- Fixed contact of an outdoor knife switch. Two copper blades, one on each side, close over it from above and grip it.
- Datum: the top of a 6 mm copper terminal pad, with a slot of 10.2 x 36.2 mm through it for this part.
- Closed, each blade covers it from 8.5 to 43.5 mm above the pad. Springs press the pair together with 290 N.
- Open, the blades stand 9 mm apart, and must be spread as they come down.
- 630 A continuous, 20 kA for 4 s.
- Salt air; 2,000 operations.
- 1,800 a year.

This is a block of copper with a lead-in, so I buy strip with the bevels already on it and saw off 36 mm lengths. No milling is left.

It is 10 mm thick and 46 mm high. The lowest 6 mm fill the pad's slot with 0.1 mm of gap all round, right for silver brazing. The top is at 40 mm. Over the last 7 mm the sides slope in until only 6 mm remain, so blades 9 mm apart pass the edge with 1.5 mm on each side and are then wedged open. Below the bevel each blade still has 24.5 mm of flat height to bear on.

The section is 360 mm², which means 1.75 A/mm² at 630 A, and about 70 K of heating in 4 s at 20 kA. Silver plating keeps the contact faces good in salt air.

The part in CadQuery (millimetres):

```python
"""Jaw tongue."""

import cadquery as cq

TONGUE_T = 10
PAD_T = 6
JAW_W = 36
JAW_H = 40
JAW_SECTION = [(s * x, z) for s in (1, -1) for x, z in [(TONGUE_T / 2, -PAD_T), (TONGUE_T / 2, JAW_H - 7), (TONGUE_T / 2 - 2, JAW_H)][::s]]

# its bevels lead the blades on
tongue = cq.Workplane("XZ").polyline(JAW_SECTION).close().extrude(JAW_W / 2, both=True)

result = tongue
```
